Guests should see a robot's glowing eyes and mouth, but not the circuit board behind them. The visor closes the window in the front of its ball-shaped head.

Seen from the front, with the ball's centre as datum:
- the head shell's inside is a sphere of 122 mm radius;
- the window is a lens shape between two arcs, 71 mm up and 58 mm down at the middle, and about 117 mm to each side;
- the LED board is 150 × 80 mm, centred 10 mm up, with its face 62 mm ahead of the centre;
- a stiffening hoop inside the shell begins 4 mm ahead of the centre.

The visor is fixed for life, wiped daily, and has no visible fixings. 200 a year.

Smoked acrylic hides the board and lets the LEDs through, and it takes the ball's curve by vacuum forming.

I put the visor inside the shell and bond it there. The window's edge then frames it, and its own trimmed edge never shows, so a plain outline will do: level cuts at top and bottom, an upright cut at the back. Its outer radius is 121.9 mm, which leaves about 0.1 mm for glue.

It reaches 8 mm past the window above and below. At the sides it runs back to 22 mm ahead of the centre; that leaves a little under 5 mm of bond at the narrowest, beside the window's rounded ends, and stays 18 mm clear of the hoop.

The wall is 2 mm. The board's corners lie 109 mm from the centre and the visor's inside at 119.9, so about 11 mm remain.

CAD program (FreeCAD, mm):

```python
"""Visor. It faces -y; the ball's centre is at x = 0, y = 0, z = 1426."""

import FreeCAD as App
import Part
from FreeCAD import Vector

GLUE = 0.12
HEAD_Z = 1426
HEAD_R = 124
HEAD_WALL = 2
VISOR_TOP = 1497
VISOR_LOW = 1368
VISOR_LAP = 8
VISOR_BACK = 22
VISOR_WALL = 2


def slab(x=(-600, 600), y=(-600, 600), z=(-100, 1700)):
    """All that lies between those limits."""
    return Part.makeBox(x[1] - x[0], y[1] - y[0], z[1] - z[0], Vector(x[0], y[0], z[0]))


def head_body(wall=0):
    return Part.makeSphere(HEAD_R - wall, Vector(0, 0, HEAD_Z))


visor = head_body(HEAD_WALL + GLUE).common(
    slab(y=(-200, -VISOR_BACK), z=(VISOR_LOW - VISOR_LAP, VISOR_TOP + VISOR_LAP))
)
result = visor.cut(head_body(HEAD_WALL + GLUE + VISOR_WALL))
Part.show(result)
```
